A plastic hood on the robot is held down at its centre by one ring nut, which you are to design. It is tightened by hand.

The nut goes on a fixed neck, M36 × 1.5, and presses on the floor of a dimple in the hood, 62 mm across. Take that floor as zero. The hood's crown around the dimple is 4 mm higher.

A steel rope ring with a 44.3 mm hole turns on the nut's top face and must pass over the crown. When the rope jerks, the ring presses on one side of that face with about 500 N. A second nut, with a 44 mm foot, is locked down on yours.

Outdoors, with grit. We make 300 robots a year, one nut each.

This nut is a clamp and a bearing face at once. I turn it from 6061 bar and hard anodise it, because the steel ring rubs on its top.

The height is 8 mm. That lifts the rope ring 4 mm over the crown and gives about five turns of the M36 × 1.5 thread, ample for holding down a plastic hood.

The outside is 54 mm. The ring's hole is 44.3, so a band more than 4 mm wide carries it all round, and the second nut's foot still lands on solid metal inside that band. In the 62 mm dimple, 4 mm stay free around the rim. The rim is knurled for tightening by hand, and both its edges are chamfered by 0.5.

The part in CadQuery (millimetres):

```python
"""Lid nut."""

import cadquery as cq

EDGE = 0.5
SWIVEL_NECK = (36, 1.5)
NUT_D = 54
LID_NUT_H = 8

# the knurl on its rim and the thread in its bore are not drawn
result = (
    cq.Workplane("XY")
    .circle(NUT_D / 2)
    .circle(SWIVEL_NECK[0] / 2)
    .extrude(LID_NUT_H)
    .faces("<Z or >Z")
    .edges()
    .chamfer(EDGE)
)
```
